Please design the beam that carries the main guide rail of a measuring machine's bridge. Datum: middle of its underside, x along it, y to the rear.

- It rests on two plates that start at x = ±255. Screws: M5 from below at x = ±292, y = ±28. Pins: 6 mm at x = ±270, y = 22.
- The top lies at z = 59. It carries a hardened steel rail, 560 long, at y = −25, with ten M4 screws at 60 pitch. Two 4 mm pins at x = ±230, y = −15.5 align it.
- A drive housing takes M4 at y = 11, x = 117.5, 87.5, −107.5 and −232.5.
- Covers take M4 in the rear face, y = 50, at x = 0 and ±220, z = 20 and 44.

The tower's 200 N travels along the rail. Sag must stay below 5 µm, and rail and beam must not bow as the shop warms. 200 a year.

Rail and beam must grow alike, so the beam is steel. A closed box gives the most stiffness for its mass, and stock tube needs no tool: 100 × 60 × 5 mm, sawn to 630 mm.

Top and underside are ground by 0.5 mm each, which gives flat, parallel seats and the 59 mm height. With its rounded corners, I is then 746,000 mm⁴. With all 200 N in the middle of the 510 mm span, sag is 200 × 510³ / (48 × 210,000 × 746,000) = 3.5 µm. A 40 mm high tube, ground the same way, would sag about 9 µm.

All threads are tapped straight into the walls. The ground walls keep 4.5 mm, which is more than five turns of M5 and six of M4, so no inserts are needed. Holes are drilled in a jig after grinding. The rail's pins get holes 0.02 mm under size and stay in the beam. The outside is painted, with the seats masked.

CAD program (build123d, mm):

```python
"""Rear girder."""

from functools import cache
from build123d import *

MEASURING_RANGE = (355, 514, 353)
OVERTRAVEL = 5  # from each end of the measuring range to its buffer
X_TRAVEL, Y_TRAVEL, Z_TRAVEL = (length + 2 * OVERTRAVEL for length in MEASURING_RANGE)
BEAM_WALL = 5
BEAM_R = 8
STOCK = 0.5  # what is ground or milled off a seat
RAIL_W = 15
RAIL_PITCH = 60
BLOCK_H = 28
SLIDE_T = 12
SLIDE_TOP = BLOCK_H + SLIDE_T
X_MASTER_Y = 102
X_MASTER_L = 560
RAIL_PIN_IN = 50
RAIL_PIN_D = 4
CHANNEL_SCREW_X = 12
CHANNEL_SCREWS = {"X": (105, 135, 330, 455), "Y": (110, 140, 380, 610), "Z": (15, 45, 490)}  # two are tight; the aluminium slides on its steel seat under the others
RAIL_TO_SHAFT = 48
NUT_FIRST = {"X": 40, "Y": 40, "Z": 85}
SADDLE_Y = (-143, 177)
GIRDER_L, GIRDER_W, GIRDER_TUBE_H, GIRDER_RAIL = 630, 100, 60, 25
GIRDER_H = GIRDER_TUBE_H - 2 * STOCK
GIRDER_YS = (SADDLE_Y[0] + GIRDER_W / 2, SADDLE_Y[1] - GIRDER_W / 2)
GIRDER_SCREW_X, GIRDER_SCREW_Y, GIRDER_PIN = 292, 28, (270, 22)
PAN_SCREW_Z = 60
PAN_SCREW_XS = (-220, 0, 220)
BRIDGE_SCREW_Z = 84
LEAD_IN = 0.5
PRESS = 0.02  # a dowel's tight hole is so much under size
RIGHT = (1, 0, 0)
BACK = (0, 1, 0)
UP = (0, 0, 1)
DOWN = (0, 0, -1)
BOTH = (-1, 1)
CUT, KEEP = Mode.SUBTRACT, Mode.INTERSECT


def facing(point, way):
    """A place at point whose z axis points that way."""
    return Location(Plane(point, z_dir=way))


def corners(width, depth, x=0, y=0):
    return [(x + i * width / 2, y + j * depth / 2) for i in BOTH for j in BOTH]


def on_z(points, z):
    return [(x, y, z) for x, y in points]


def prism(sketch, axis, start, end, mode=Mode.ADD):
    """Extrudes a sketch in (y, z), (x, z) or (x, y) along the axis x, y or z."""
    plane, way = {"x": (Plane.YZ.offset(start), RIGHT), "y": (Plane.XZ.offset(-start), BACK), "z": (Plane.XY.offset(start), UP)}[axis]
    extrude(plane * sketch, amount=end - start, dir=way, mode=mode)


def block(x0, x1, y0, y1, z0, z1, mode=Mode.ADD):
    with Locations(((x0 + x1) / 2, (y0 + y1) / 2, (z0 + z1) / 2)):
        Box(abs(x1 - x0), abs(y1 - y0), abs(z1 - z0), mode=mode)


def pegs(points, way, d, length, mode=Mode.ADD):
    with Locations(*[facing(p, way) for p in points]):
        Cylinder(d / 2, length, align=(Align.CENTER, Align.CENTER, Align.MIN), mode=mode)


def holes(points, way, d, depth):
    """Holes in a face that looks that way."""
    pegs(points, -Vector(way), d, depth, CUT)


def countersinks(points, way, d, mouth):
    with Locations(*[facing(p, way) for p in points]):
        Cone(d / 2, mouth / 2, (mouth - d) / 2, align=(Align.CENTER, Align.CENTER, Align.MAX), mode=CUT)


def seats(points, way, d, depth):
    """Reamed or bored holes, H7, with a lead-in."""
    holes(points, way, d, depth)
    countersinks(points, way, d, d + 2 * LEAD_IN)


def rail_holes(length):
    count = int((length - 12) // RAIL_PITCH) + 1
    return [(k - (count - 1) / 2) * RAIL_PITCH for k in range(count)]


def rail_pins(length):
    """Two dowels that a master rail's side is pushed against, from the rail's middle."""
    return [(s * (length / 2 - RAIL_PIN_IN), (RAIL_W + RAIL_PIN_D) / 2) for s in BOTH]


def section_of_tube(w, d, wall, r):
    with BuildSketch() as section:
        RectangleRounded(w, d, r)
        RectangleRounded(w - 2 * wall, d - 2 * wall, max(r - wall, 1), mode=CUT)
    return section.sketch


X_DRIVE_X = X_TRAVEL / 2 + NUT_FIRST["X"]


def girder(rail_length, tapped, wall_screws, pins=()):
    """Steel like its rail, so that the two don't bow as they warm. From the middle of its underside, with y to the rear."""
    with BuildPart() as box:
        prism(Pos(0, GIRDER_H / 2) * section_of_tube(GIRDER_W, GIRDER_TUBE_H, BEAM_WALL, BEAM_R), "x", -GIRDER_L / 2, GIRDER_L / 2)
        block(-GIRDER_L, GIRDER_L, -GIRDER_W, GIRDER_W, 0, GIRDER_H, KEEP)
        holes(on_z([(x, -GIRDER_RAIL) for x in rail_holes(rail_length)] + tapped, GIRDER_H), UP, 4, BEAM_WALL)
        holes(on_z(corners(2 * GIRDER_SCREW_X, 2 * GIRDER_SCREW_Y), 0), DOWN, 5, BEAM_WALL)
        seats([(s * GIRDER_PIN[0], GIRDER_PIN[1], 0) for s in BOTH], DOWN, 6, BEAM_WALL)
        holes([(x, GIRDER_W / 2, z - SLIDE_TOP) for x in PAN_SCREW_XS for z in wall_screws], BACK, 4, BEAM_WALL)
        if pins:
            holes([(x, y - GIRDER_RAIL, GIRDER_H) for x, y in pins], UP, RAIL_PIN_D - PRESS, BEAM_WALL)
    return box.part


@cache
def make_rear_girder():
    y = X_MASTER_Y + RAIL_TO_SHAFT - CHANNEL_SCREW_X - GIRDER_YS[1]
    return girder(X_MASTER_L, [(X_DRIVE_X - s, y) for s in CHANNEL_SCREWS["X"]], [PAN_SCREW_Z, BRIDGE_SCREW_Z], rail_pins(X_MASTER_L))


result = make_rear_girder()
```
